- One of twelve poles, equal in shape, on the rotor of a slow, gearless wind generator. They face outward north and south in turn.
- Inside: a round steel core, 81.4 mm across, with a small ledge at its lower end.
- Outside: a stator with a 90 mm bore, 30 mm long, with 36 slots. The running gap must be 0.5 to 1 mm.
- The rotor must start in a light wind, so it must not catch on the stator's teeth.
- Speed: 530 rpm in service, 1,400 rpm if it ever runs free.
- Braking: the winding is shorted, and holds the rotor back with up to 30 N m.
- The winding next to it may reach 160 °C; the air is damp.
- 48,000 a year, placed by hand with a spacing jig.

Starting in light wind settles the shape. A straight magnet's edge would pass a tooth over its whole length at once. This one leans by one slot pitch, 7.7 mm over its 30 mm length, so the pull of the teeth evens out.

It is an arc tile of NdFeB, 3.5 mm thick, pressed, sintered and ground on both curved faces. It is magnetised through its thickness: half of the tiles with north outward, half with south, and marked so, as a curved tile can't be turned over. The outer radius of 44.25 mm leaves a 0.75 mm gap; the inner one leaves 0.05 mm for glue. The width of 18.5 mm keeps about 2.5 mm between neighbours at the core, for the jig.

Glue is enough to hold it. At 1,400 rpm a tile of about 15 g pulls with some 14 N on 560 mm² of glue. Braking loads it more: 30 N m, shared by twelve tiles at a radius of 40.75 mm, shears each with some 61 N. That is 0.11 N/mm², and a heat-resisting epoxy bears ten times as much even at 150 °C.

Nickel plating guards against damp. The grade is N42SH, for heat; the magnet's temperature during long braking is still to be measured.

CAD program (FreeCAD, mm):

```python
"""Magnet."""

import math
import FreeCAD as App
import Part
from FreeCAD import Vector

STATOR_BORE = 90
STACK = 30
SLOTS = 36
AIR_GAP = 0.75
MAGNET_T = 3.5
MAGNET_W = 18.5
MAGNET_R = STATOR_BORE / 2 - AIR_GAP
MAGNET_SKEW = 2 * math.pi * MAGNET_R / SLOTS  # one slot pitch, against cogging
stock = 0

base = Vector(0, 0, -STACK / 2)
ring = Part.makeCylinder(MAGNET_R + stock, STACK, base).cut(
    Part.makeCylinder(MAGNET_R - MAGNET_T - stock, STACK, base)
)

points = [
    Vector(side * MAGNET_W / 2 + end * MAGNET_SKEW / 2, 0, end * STACK / 2)
    for side, end in ((-1, -1), (1, -1), (1, 1), (-1, 1))
]
outline = Part.Face(Part.makePolygon(points + points[:1]))
magnet = ring.common(outline.extrude(Vector(0, -2 * MAGNET_R, 0)))

result = magnet.removeSplitter()
Part.show(result)
```
